- Holds a satellite receiver with compass above a drone's lid and leads its cable inside. Datum: the lid's top face, z up.
- Lid: 12.4 mm hole; round recess 28.4 across and 1.5 deep, with a flat 12.6 from the axis toward +x. An O-ring 19 × 1.5 lies in the recess floor. The lid's inner face is at z = −6, where an M12 × 0.75 nut, 3 thick, is tightened.
- Antenna housing: socket 11.2 across and 5 deep, with a key 2.8 wide toward +x. It should start at least 30 mm above the lid.
- The cable's plug, 6.4 × 3.6 mm in section, must pass through.
- The compass must keep its heading to the aircraft, and nothing magnetic may stand near it.
- Load: 40 g in a 3 g landing, about 1.2 N. Outdoors in rain. 60 a year.

The plug sets the bore. Its section measures 7.3 mm over the corners, so I drill 8 mm, and the cable goes through with its plug on. An outside of 11 mm leaves a 1.5 mm wall, far more than 1.2 N needs.

I turn it from 6061-T6 bar, which is not magnetic and takes a fine thread well. The foot is 28 mm across and covers the O-ring. The housing starts at z = 34.

Heading is kept by two milled features on the same side: a flat on the foot, 12.5 mm from the axis, and a 3 mm notch in the top end. The flat also holds the stem while the nut is tightened from inside.

The M12 thread runs to 10 mm below the foot, which takes the whole nut and leaves 2.5 mm over. A relief under the foot lets the threading tool run out. Paint covers the rest, with thread and spigot masked.

The model, in CadQuery:

```python
"""Antenna stem."""

import cadquery as cq

STEM_D, STEM_H = 11, 34
STEM_BORE, STEM_SPIGOT_L, STEM_KEY = 8, 5, 3  # the bore passes the lead's plug; a notch clocks the compass
STEM_FOOT_D, STEM_FOOT_T, STEM_FLAT = 28, 1.5, 12.5  # the flat on its foot clocks the stem
STEM_THREAD = 12
STEM_THREAD_L = 10
STEM_RELIEF_D, STEM_RELIEF_L = 10.8, 2
LEAD_IN = 0.3


def turned(outline):
    """A section of (radius, z), revolved about z."""
    return cq.Workplane("XZ").polyline(outline).close().revolve(360, (0, 0, 0), (0, 1, 0))


bore, foot, thread, r = STEM_BORE / 2, -STEM_FOOT_T, STEM_THREAD / 2, STEM_D / 2
end, top, relief = foot - STEM_THREAD_L, STEM_H + STEM_SPIGOT_L, STEM_RELIEF_D / 2
stem = turned([(bore, end), (relief, end), (thread, end + thread - relief), (thread, foot - STEM_RELIEF_L), (relief, foot - STEM_RELIEF_L),
               (relief, foot), (STEM_FOOT_D / 2, foot), (STEM_FOOT_D / 2, 0), (r, 0), (r, top - LEAD_IN), (r - LEAD_IN, top), (bore, top)])
flat = cq.Workplane("XY", origin=(STEM_FLAT, 0, 0)).box(STEM_FOOT_D, STEM_FOOT_D, STEM_FOOT_D, centered=(False, True, True))
notch = cq.Workplane("XY", origin=(r, 0, top - STEM_KEY)).box(STEM_D, STEM_KEY, STEM_KEY, centered=(True, True, False))

result = stem.cut(flat).cut(notch)
```
